Small lever wanted: it turns a drone's control surface when a pushrod pulls on it. The same part serves two ailerons and two ruddervators, so 400 a year.

Datum is the hinge axis, with distances aft and down. The rod's eye must lie 19 mm straight below the axis. The rod ends in a clevis with a 1.8 mm gap and a 2 mm pin. The surface is printed nylon, solid over a width of 8 mm as far as 18 mm aft of the axis; its underside is 9 to 10 mm below the axis on the ailerons and 5 to 7 mm on the ruddervators.

If a surface jams, the servo can push 65 N along the rod. It works outdoors, in rain and sun.

The clevis gap sets the thickness: 1.5 mm sheet leaves 0.3 mm of play. Phenolic laminate is stiff at that thickness and doesn't rust, and the flat outline is milled, as a laser would char the resin and give off toxic fumes. The eye is then drilled to 2.1 mm for a clean fit on the pin.

The root is 12 mm long, from 4 to 16 mm aft, and is glued into a slot in the solid part of the surface. From there the lever leans forward, so that the eye comes right under the hinge axis and the surface moves about equally both ways.

The sloping arm is about 6.4 mm wide where it leaves the root. With 65 N acting about 6 mm away, the bending stress is 400 / (1.5 × 6.4² / 6) = 39 MPa, which the laminate can bear. Round the eye is a 6 mm disc, with 1.95 mm of material beside the hole. The pin presses on it with 65 / (2 × 1.5) = 22 MPa.

CAD program (CadQuery, mm):

```python
"""Horn, lying flat: the hinge axis is the Z axis, X points aft and Y up."""

import cadquery as cq

PLY = 3
HORN = 19
HORN_T = 1.5
EYE = 2.1


def flat(sketch, thick=PLY):
    """A piece cut from sheet, with its middle plane at z = 0."""
    return cq.Workplane("XY").placeSketch(sketch).extrude(thick / 2, both=True)


horn = (
    cq.Sketch()
    .polygon([(4, 1), (4, -10.5), (-2.2, -HORN + 2), (2.2, -HORN - 2), (16, -8), (16, 1), (4, 1)])
    .push([(0, -HORN)])
    .circle(3)
    .circle(EYE / 2, mode="s")
    .reset()
    .clean()
)

result = flat(horn, HORN_T)
```
